In a multi-spindle drill head this gear turns one drill spindle, which slides 60 mm through it, at up to 7,500 rpm and 2.9 N m, 5 at peak. Like gears mesh with it at 32 mm centres. Measured rearward from the gear case's front face, the teeth have room from 10 to 26 mm, 37 mm across; 17 x 26 x 5 mm bearings start at 5 and 26 mm, and 17 mm shaft seals at 2 and 31.2 mm. The spindle is a hexagon, 11 mm across flats; only from -62 to -40 mm is it present at both ends of its stroke. Around it there is a 20 mm bore. Air at 6 bar enters at the rear, and must get through the gear into that bore. A year's need is 5,100.

Like gears at 32 mm centres mean a 32 mm pitch circle: module 1 with 32 teeth. The face is 12 mm wide. At the 5 N m peak the teeth carry 310 N, about 70 MPa at the root, which is light for hardened 42CrMo4; wear at 7,500 rpm is the reason to harden.

The hexagon can only be gripped far ahead of the teeth, so the gear gets a long hollow snout, 15.6 mm across, inside the 20 mm bore. Its broached socket is 16 mm long, from -58 to -42 mm, with 0.1 mm of play for sliding. Behind it the bore opens to 13 mm, so the hexagon runs free and air can pass. A 3.5 mm cross hole at -5 mm lets the air out.

It is turned, broached, hobbed and hardened. The 17 mm journals are then ground, because both bearings and seal lips run on them. A 19.6 mm collar beside the teeth locates each bearing.

Both ends go in through the seals, whose lips are about 16 mm across when free. A square 16.6 mm snout would be 0.6 mm too wide and a 16.4 mm rear end 0.4 mm, and either could cut a lip. So the whole snout is slimmer than the lip, with its nose bevelled to 14.6 mm, and it widens to the front journal at about 30° to the axis. Its wall round the 13 mm bore is 1.3 mm, which sees only 13 MPa of shear at 5 N m. The rear end narrows to 15.6 mm at the same angle, over 1.2 mm; that leaves 2.3 mm of the rear seal's 3 mm on the full journal. The cross hole's outer edge is bevelled too, since a gear that goes in aslant can still brush the lip with it. These bevels are polished, and their corners rounded.

CAD program (CadQuery, mm):

```python
"""Spindle gear. Its axis is z, which runs rearward; the gear case's front face is at z = 100."""

import math
import cadquery as cq

RING_FIT = 0.01
CASE_X = (100, 126)
COVER_X = (126, 140)
ROTARY_SEAL_W = 3
SPINDLE_HEX = 11
GEAR_MODULE, GEAR_TEETH, GEAR_X, GEAR_HUB, GEAR_NOSE, GEAR_HEX_L = 1, 32, (111, 123), 17, 42, 16
GEAR_BEARING_XS = (105, COVER_X[0])
GEAR_ROOM_X = 110
BEARINGS = {"6004": (20, 42, 12), "6800": (10, 19, 5), "6803": (17, 26, 5), "6900": (10, 22, 6), "7004": (20, 42, 12)}
GEAR_BEARING_W = BEARINGS["6803"][2]
GEAR_END_PLAY = 0.2
GEAR_SEAL_XS = (GEAR_BEARING_XS[0] - ROTARY_SEAL_W, GEAR_BEARING_XS[1] + GEAR_BEARING_W + GEAR_END_PLAY)


def turned(*profile):
    """Revolves (diameter, z) corners about z."""
    points = [(d / 2, z) for d, z in profile]
    return cq.Workplane("XZ").polyline(points).close().revolve(360, (0, 0, 0), (0, 1, 0))


def gear(module, teeth, backlash, z, height=1):
    """Involute teeth of 20 degrees, one of them on +x."""
    pitch = module * teeth / 2
    base, root, tip = pitch * math.cos(math.radians(20)), pitch - 1.25 * module * height, pitch + module * height
    involute = lambda r: math.tan(a := math.acos(min(base / r, 1))) - a
    half = lambda r: (math.pi * module / 2 - backlash) / (2 * pitch) + involute(pitch) - involute(r)
    polar = lambda r, a: (r * math.cos(a), r * math.sin(a))
    middle = (root + tip) / 2  # the hob leaves a small radius in each root
    outline = cq.Workplane("XY", origin=(0, 0, z[0])).moveTo(*polar(root, -half(root)))
    for k in range(teeth):
        a = 2 * math.pi * k / teeth
        if k:
            outline = outline.lineTo(*polar(root, a - half(root)))
        outline = (
            outline.threePointArc(polar(middle, a - half(middle)), polar(tip, a - half(tip)))
            .threePointArc(polar(tip, a), polar(tip, a + half(tip)))
            .threePointArc(polar(middle, a + half(middle)), polar(root, a + half(root)))
        )
    return outline.close().extrude(z[1] - z[0])


GEAR_JOURNAL = GEAR_HUB + RING_FIT
SEALED_JOURNALS = [(GEAR_SEAL_XS[0] - 0.5, GEAR_ROOM_X), (COVER_X[0], GEAR_SEAL_XS[1] + ROTARY_SEAL_W + 0.5)]


def gear_blank(front, journals):
    (start, a), (b, end) = journals
    slim, collar = GEAR_HUB - 1.4, GEAR_HUB + 2.6  # slim is less than a seal's free lip
    snout = [(slim - 1, front), (slim, front + 0.9), (slim, start - 1)]
    tail = [(GEAR_JOURNAL, end - 1.2), (slim, end)]
    shaft = turned(
        (0, front), *snout,
        (GEAR_JOURNAL, start + 0.3), (GEAR_JOURNAL, a),
        (collar, a), (collar, b),
        (GEAR_JOURNAL, b), *tail, (0, end),
    )
    return shaft.union(gear(GEAR_MODULE, GEAR_TEETH, 0.08, GEAR_X))


bore = (
    cq.Workplane("XY", origin=(0, 0, GEAR_NOSE + GEAR_HEX_L))
    .circle((SPINDLE_HEX + 2) / 2)
    .extrude(COVER_X[1] - GEAR_NOSE - GEAR_HEX_L)
)
hexagon = (
    cq.Workplane("XY", origin=(0, 0, GEAR_NOSE))
    .polygon(6, (SPINDLE_HEX + 0.1) / math.cos(math.radians(30)))
    .extrude(GEAR_HEX_L)
)
# lets the air out into the 20 mm bore
vent = cq.Workplane("YZ", origin=(0, 0, CASE_X[0] - 5)).circle(3.5 / 2).extrude(GEAR_HUB)
# bevels its outer edge, which passes the front seal's lip
bevel = cq.Workplane(
    obj=cq.Solid.makeCone(
        3.5 / 2 + 1.2, 3.5 / 2, 1.2, cq.Vector(GEAR_HUB / 2, 0, CASE_X[0] - 5), cq.Vector(-1, 0, 0)
    )
)

result = gear_blank(GEAR_NOSE, SEALED_JOURNALS).cut(bore).cut(hexagon).cut(vent).cut(bevel)
```
